A vacuum robot's brush roller is a tube with a rubber sleeve. This part closes its undriven end and carries it in a ball bearing. Distances run outward from the tube's end.

- ABS tube: 14 mm bore, 18 mm outside; permanent joint.
- The sleeve's body, 21 mm across, ends level with the tube and must not creep off.
- Bearing 685: 5 mm bore, inner ring 6.9 mm outside, from 6.2 to 11.2 mm. It stays on the roller when that is taken out.
- The hood's end wall begins at 4.5 mm and has a slot 9.2 mm wide.
- Load: a jam at 0.22 N m on vanes of 20.5 mm radius gives 11 N, all of it possibly at this end.
- 1,300 rpm; hair and dust.
- Needed: 300,000 a year.

ABS bonds well to an ABS tube, and the load is small, so a moulded plug can be its own journal; a steel stub would add a part. At the neck's root, 11 N acts 6.7 mm away: 74 N mm on a 6.6 mm section is under 3 MPa.

The spigot goes 8 mm into the tube. It tapers slightly and is hollow, with a wall near 2 mm, so it stays round and centres the roller. A flange 23 mm across and 2 mm thick overlaps the sleeve's body by 1 mm and keeps it from creeping.

Outside, the 6.6 mm neck passes the slot freely and ends in a shoulder at 6.2 mm. That is smaller than the bearing's inner ring, so it touches nothing that stands still. The journal is 5.08 mm across for 2.9 mm, a press fit that keeps the bearing on, and then tapers as a lead. A 2 mm core hole up the middle prevents sinks.

CAD program (CadQuery, mm):

```python
"""Idle plug."""

import math
import cadquery as cq


def tan(a):
    return math.tan(math.radians(a))


FINE_DRAFT = 0.55
WALL = 2
TIGHT = 0.08
ROLLER_X = (-79.5, 76)
CORE_D = 18
IDLE_BEARING_X = -90.7


def turned(profile):
    """A profile of (radius, z) points revolved about z."""
    return cq.Workplane("XZ").polyline(profile).close().revolve(360, (0, 0), (0, 1))


def roller_plug():
    r = CORE_D / 2 - WALL
    return turned([(0, 0), (r - 2.2, 0), (r - 2, -8), (r - 0.5, -8), (r - 0.1, -7), (r - 0.02, 0), (11.5, 0), (11.5, 2), (0, 2)])


end, seat = ROLLER_X[0] - IDLE_BEARING_X, (5 + TIGHT) / 2
stem = turned([(0, 2), (3.3, 2), (3.3, end - 5), (seat, end - 5), (seat, end - 2.1), (2.2, end - 0.2), (0, end - 0.2)])
bore = cq.Solid.makeCone(1, 1 - (end - 2) * tan(FINE_DRAFT), end - 2)

result = roller_plug().union(stem).cut(cq.Workplane(obj=bore))
```
